The two hip blocks of a walking frame rock sideways by up to 10 degrees and must always rock alike. Design the link between them, two a year. The datum is the midpoint between the blocks. Each block has a fore-and-aft bore lined to 18.1 mm, 220 mm to the side, reaching from 20 mm ahead to 20 mm behind, and 48 mm above the axis on which the block rocks. Collars 9 mm long and bored 18.1 mm hold the link at both faces of each block. The wearer's corset lies between the blocks: 180 mm to each side and 124 mm to the rear, with a band that starts 13 mm above the bores' axes. One hip may have to pass its full 60 Nm to the other.

60 Nm on a 48 mm lever is 1250 N between the blocks. A straight link would run through the wearer, so this one goes round the back, and the detour sets its strength. The rear run lies 152 mm behind the bores' middle: 1250 N x 152 mm = 190 Nm.

The bores ask for 18 mm outside. With a 2.5 mm wall the section modulus is 417 mm³, and a tube of that size from end to end would bear the 190 Nm at 456 MPa, which hardened steel can take.

Strong enough is not stiff enough: the detour makes the link a spring. Summed along the tube, the square of the lever comes to 8.8 million mm³, and with the 18 x 2.5 mm tube 1250 N x 8.8 million mm³ / (210,000 MPa x 3750 mm⁴) = 14 mm if the ends can tilt. The 40 mm bores hold them nearly square, which leaves about 2 mm, but on the 48 mm lever that is still over 2 degrees between blocks that must always rock alike. So the tube is 24 x 5.5 mm, four times as stiff, with its ends turned down to 18 mm as far as 30 mm behind the datum. The price is 0.9 kg: it weighs 1.5 kg.

At the full 60 Nm its bending still leaves about 1 degree of difference. The bores' play lets each end tilt by 0.1 mm in 40 mm, which adds about 0.5 mm between the blocks, or half a degree. So the thicker tube roughly halves the miss, but doesn't end it: at full load the blocks still differ by about 1.5 degrees. The band leaves no room for a thicker tube. The lead engineer must choose: accept that difference, or have a deeper milled beam behind the corset. The ends can tilt apart in their bores only as far as the link bends, so a beam ten times as stiff as this tube would give about 14 mm / 40 = 0.35 mm even with its ends free to tilt. The bores' 0.1 mm of sideways play, which any link keeps, comes on top: still about half a degree in all.

The turned ends choose the steel. The rear run's 190 Nm on 1240 mm³ are only 153 MPa. But ends that are held square bend too: at the step to 18 mm it is about 1250 N x 78 mm = 97 Nm, which on 417 mm³ is 233 MPa, and the step's corner, even with a 2 mm round, raises this about 1.6 times, to 370 MPa. Ordinary S355 tube would yield there, so I take soft-annealed 42CrMo4 precision tube, quench and temper it after bending to a yield point of at least 700 MPa, and blacken it.

One tube does the whole job, with its two straight ends as the pivot pins; there is no weld to soften the steel. It is bent cold while still soft: at the four bends' radius of 72 mm, three diameters, the outer skin stretches by 12 / 72 = 17%, and the hardened steel is only sure to bear about 10%. The soft steel still bears it, as it breaks at about 25%. The ends are turned only after bending: the outer bends start 6 mm behind them, and a turned end, which takes a lasting bend at a third of the thick tube's moment, would give way first. The tube stands still for this, and a boring head with its tool facing inward runs round each end. After hardening, the two ends are set parallel again. The ends stay straight past the collars and stop 31 mm ahead of the datum. The rear run clears the corset by 16 mm, and the tube passes 1 mm under the band.

The part in OpenSCAD (millimetres):

```openscad
// Tie bar. A tube; its two ends are the pins of a parallelogram that makes both legs swing alike.
//
// Origin midway between the two bores, at the height of their axes; y points to the rear, z up.

$fn = 96;

SWING_X = 220;
TIE_D = 18;  // the ends, turned down to run in the bores
TIE_WALL = 2.5;  // of the turned ends
TIE_TUBE_D = 24;  // the rest of the tube, thicker to be stiff
TIE_TURNED = 30;  // how far back the ends are turned
TIE_ROUND = 2;  // the round at the step
TIE_BEND = 72;
TIE_PATH = [[SWING_X, -31], [SWING_X, 72], [115, 152]];  // its way round the back
BEND_STEP = 2;  // degrees between the rings of a bend
eps = 0.01;

line = concat(TIE_PATH, [for (i = [len(TIE_PATH) - 1:-1:0]) [-TIE_PATH[i][0], TIE_PATH[i][1]]]);

function heading(a, b) = atan2(b[1] - a[1], b[0] - a[0]);
function right(h) = [sin(h), -cos(h)];

// Stations [point, heading] round the bend at corner b, a left turn on the way from a to c.
function bend(a, b, c) =
    let (
        h = heading(a, b),
        turn = (heading(b, c) - h + 360) % 360,
        start = b - TIE_BEND * tan(turn / 2) * [cos(h), sin(h)],
        centre = start - TIE_BEND * right(h),
        n = ceil(turn / BEND_STEP)
    )
    [for (i = [0:n]) let (g = h + turn * i / n) [centre + TIE_BEND * right(g), g]];

// A round rod along the line, longer by extra at both ends.
module rod(d, extra = 0) {
    last = len(line) - 1;
    stations = concat(
        [[line[0] - [0, extra], 90]],
        [for (i = [1:last - 1]) each bend(line[i - 1], line[i], line[i + 1])],
        [[line[last] - [0, extra], 270]]
    );
    n = $fn;
    m = len(stations);
    points = [
        for (s = stations, k = [0:n - 1])
            let (a = 360 * k / n, p = s[0] + d / 2 * cos(a) * right(s[1]))
            [p[0], p[1], d / 2 * sin(a)]
    ];
    sides = [
        for (j = [0:m - 2], k = [0:n - 1])
            let (q = (k + 1) % n)
            [j * n + k, j * n + q, (j + 1) * n + q, (j + 1) * n + k]
    ];
    polyhedron(
        points = points,
        faces = concat(
            [[for (k = [n - 1:-1:0]) k]],
            sides,
            [[for (k = [0:n - 1]) (m - 1) * n + k]]
        ),
        convexity = 6
    );
}

// What is turned off each end, after bending.
module waste() {
    bottom = TIE_PATH[0][1] - 1;
    rotate([-90, 0, 0])
        rotate_extrude(convexity = 4)
            hull() {
                translate([TIE_D / 2 + TIE_ROUND, TIE_TURNED])
                    circle(TIE_ROUND);
                translate([TIE_D / 2, bottom])
                    square([TIE_D, TIE_TURNED - bottom]);
                translate([TIE_D / 2 + TIE_ROUND, bottom])
                    square([TIE_D - TIE_ROUND, TIE_TURNED + TIE_ROUND - bottom]);
            }
}

difference() {
    rod(TIE_TUBE_D);
    rod(TIE_D - 2 * TIE_WALL, eps);
    for (x = [SWING_X, -SWING_X])
        translate([x, 0, 0])
            waste();
}
```
